Each fixed rear wheel of a factory carrier runs between two cheeks. This piece joins the cheeks and hangs them under the frame.

Taken from the wheel's middle plane and axle line:
- The frame's pad is 10 mm thick, with its underside 166 mm over the floor.
- Two M10 × 20 screws come down through the pad, 45 mm ahead of and behind the axle; two 8 mm dowels stand at 18 mm.
- The cheeks are 6 mm steel, 120 mm long, with inner faces 70 mm apart.
- The tyre's top is 150 mm over the floor.
- A frame wall stands 48 mm inboard.
- Wheel load 3 kN.
- The wheel must come off downward for service.
- Yearly need: 120.

Between pad and tyre there are 16 mm. A 10 mm plate leaves 6 mm over the tyre and takes all 10 mm of screw that come through the pad, one diameter of thread. The screws therefore need no nuts in the narrow space above the wheel, and the yoke drops out when they are undone.

The plate is 92 mm wide. That is 5 mm more than the cheeks at each side, room for an outside fillet weld, and still 2 mm clear of the frame wall. Its 130 mm length passes the cheeks' ends by 5 mm for the same reason.

It is laser-cut from S235, which welds readily. The M10 threads and the 8 mm dowel holes are made after welding, so that heat doesn't shift them.

CAD program (CadQuery, mm):

```python
"""Yoke top. Its origin is the middle of its upper face, straight above the axle and 166 mm over the floor; x runs across the carrier, y along it."""

import cadquery as cq

DOWEL_D = 8
YOKE_GAP = 70
YOKE_T = 6
YOKE_TOP_T = 10
YOKE_L = 130
YOKE_BOLTS = (-45, 45)
YOKE_DOWELS = (-18, 18)


def make_yoke_top():
    half = YOKE_GAP / 2 + 2 * YOKE_T - 1
    return (
        cq.Workplane("XY")
        .box(2 * half, YOKE_L, YOKE_TOP_T, centered=(True, True, False))
        .translate((0, 0, -YOKE_TOP_T))
        .edges("|Z")
        .fillet(4)
        .faces(">Z")
        .workplane(origin=(0, 0, 0))
        .pushPoints([(0, y) for y in YOKE_BOLTS])
        .hole(10)
        .faces(">Z")
        .workplane(origin=(0, 0, 0))
        .pushPoints([(0, y) for y in YOKE_DOWELS])
        .hole(DOWEL_D)
    )


result = make_yoke_top()
```
